This key wipes the route that a child has entered on a toy robot. It fills the right rear corner of the keypad, and must feel different from the direction keys beside it.

Datum: keypad centre, on the circuit board's top face; x right, y rear, z up.

- Deck hole: 0.25 mm outside a triangle with corners (30, 4), (24, 24) and (5.5, 28.5), the outermost one rounded to about 11 mm and the other two to 1.6 mm. Deck underside at z 6.6; the shell's outer face round the hole reaches about z 10.5.
- Switch at (20.4, 19.4), turned 45°: plunger tip at z 5.0, 1 N, contact after 0.5 mm, end after 1.1 mm.
- A rib supports the board from below. It passes under the switch, parallel to the triangle's long side, 9.75 mm each way.
- 110 N from above must not reach the switch's end.
- The key stays in when the robot is turned over.

Blue, with a lasting mark; 60,000 a year.

The hole gives the outline; what remains is how the key bears load and how it feels. It is a hollow blue ABS moulding with 1.2 mm walls and a 1.6 mm top.

A 3 mm post works the switch. The rib under the board runs parallel to the long side, so the two 2.4 mm legs stand on that line, 9 mm to either side of the post. They land after 0.8 mm, when the switch has made contact and still has 0.3 mm left. Each leg carries 55 N, or 12 MPa.

A flange 0.75 mm wide and 1 mm thick holds the key under the deck. It has 0.3 mm of free lift, so that tolerances don't press the switch.

To set it off by touch, the top falls outward at 9° from a high inner edge, and all top edges are rounded by 0.9 mm. A cross, sunk 0.25 mm, marks it for good without printing.

The part in CadQuery (millimetres):

```python
"""Clear key. x and y start at the keypad's centre; the circuit board's top face is at z = 124.8."""

import math
import cadquery as cq

SIDES = (1, -1)
DRAFT = 0.6
HEAD_Z = 114.6
KEY_TOP = HEAD_Z + 23.7
KEY_DECK_Z = HEAD_Z + 16.8
KEY_LIFT = 0.3  # a key lies on its switch this far under its stop, so that no tolerance holds a switch down
KEY_FLANGE = 0.75
KEY_FLANGE_T = 1
KEY_WALL = 1.2
KEY_TOP_T = 1.6
KEY_POST_D = 3
KEY_EDGE = 0.9
SYMBOL_DEPTH = 0.25
ARROW_CORNER = 1.6
CORNER_KEY = [(30, 4), (24, 24), (5.5, 28.5)]  # about the keypad's centre
CORNER_KEY_R, CORNER_KEY_SLOPE, CORNER_KEY_RISE, CORNER_SWITCH = 11, 9, 1.3, (20.4, 19.4)
TACT_H = 5
KEY_TRAVEL, KEY_LEG_D, KEY_LEG_SPAN = 0.8, 2.4, 9  # then a key's legs, to either side of its switch, land on the board over the head's ribs
KEY_FOOT_Z, KEY_POST_OUT = KEY_DECK_Z - KEY_LIFT - KEY_FLANGE_T, 0.3
KEY_POST_Z = KEY_FOOT_Z - KEY_POST_OUT
KEY_LEG_Z = KEY_POST_Z - TACT_H + KEY_TRAVEL


def tan(degrees):
    return math.tan(math.radians(degrees))


def peg(at, d, length):
    """An upright round post, d across at its start, that widens upward."""
    return cq.Workplane(obj=cq.Solid.makeCone(d / 2, d / 2 + length * tan(DRAFT), length, cq.Vector(*at), cq.Vector(0, 0, 1)))


def grown(outline, amount):
    """An outline moved outward, or inward by a negative amount."""
    return outline.offset2D(amount, "intersection")[0]


def prism(outline, length, draft=0):
    """An outline drawn on XY, extruded from the key's foot with draft."""
    return cq.Workplane(obj=outline).toPending().extrude(length, taper=draft).translate((0, 0, KEY_FOOT_Z))


def corner_outline():
    outline = cq.Wire.makePolygon([cq.Vector(x, y, 0) for x, y in CORNER_KEY], close=True)
    outline = outline.fillet2D(CORNER_KEY_R, [max(outline.Vertices(), key=lambda v: v.X + v.Y)])
    ends = sorted(outline.Vertices(), key=lambda v: v.Y)
    return outline.fillet2D(ARROW_CORNER, [ends[0], ends[-1]])


def key(outline, switch, across, crown, height):
    """A hollow key with a flange, a post and two legs across it; its top falls away from the keypad's upright centre line."""
    hollow = prism(grown(outline, -KEY_WALL), height, 1).cut(
        cq.Workplane(crown).workplane(offset=-KEY_TOP_T).rect(80, 80).extrude(20)
    )
    cap = (
        prism(outline, height, 1)
        .cut(cq.Workplane(crown).rect(80, 80).extrude(20))
        .faces(">Z")
        .edges()
        .fillet(KEY_EDGE)
        .union(prism(grown(outline, KEY_FLANGE), KEY_FLANGE_T))
    )
    for s in SIDES:
        leg = (switch[0] + across[0] * s * KEY_LEG_SPAN, switch[1] + across[1] * s * KEY_LEG_SPAN, KEY_LEG_Z)
        cap = cap.union(peg(leg, KEY_LEG_D, KEY_FOOT_Z - KEY_LEG_Z))
        hollow = hollow.cut(peg(leg, KEY_LEG_D, 2 * height))
    return cap.cut(hollow).union(peg((*switch, KEY_POST_Z), KEY_POST_D, crown.origin.z - KEY_POST_Z - 1))


def marked(blank, crown, *strokes):
    """A key with a symbol sunk into its top; the symbol's x points away from the keypad's centre."""
    for corners in strokes:
        blank = blank.cut(cq.Workplane(crown).polyline(corners).close().extrude(-SYMBOL_DEPTH))
    return blank


reach = math.hypot(*CORNER_SWITCH)
outward = (CORNER_SWITCH[0] / reach, CORNER_SWITCH[1] / reach)
slope = tan(CORNER_KEY_SLOPE)
crown = cq.Plane(
    origin=(*CORNER_SWITCH, KEY_TOP + CORNER_KEY_RISE - 0.1 * CORNER_KEY_SLOPE),
    xDir=(outward[0], outward[1], -slope),
    normal=(outward[0] * slope, outward[1] * slope, 1),
)
corner_key = key(
    corner_outline(),
    CORNER_SWITCH,
    (math.sqrt(0.5), -math.sqrt(0.5)),
    crown,
    KEY_TOP + CORNER_KEY_RISE - KEY_FOOT_Z + 2,
)

result = marked(corner_key, crown, *[[(-1.4, -2.2 * s), (2.2, 1.4 * s), (1.4, 2.2 * s), (-2.2, -1.4 * s)] for s in SIDES])
```
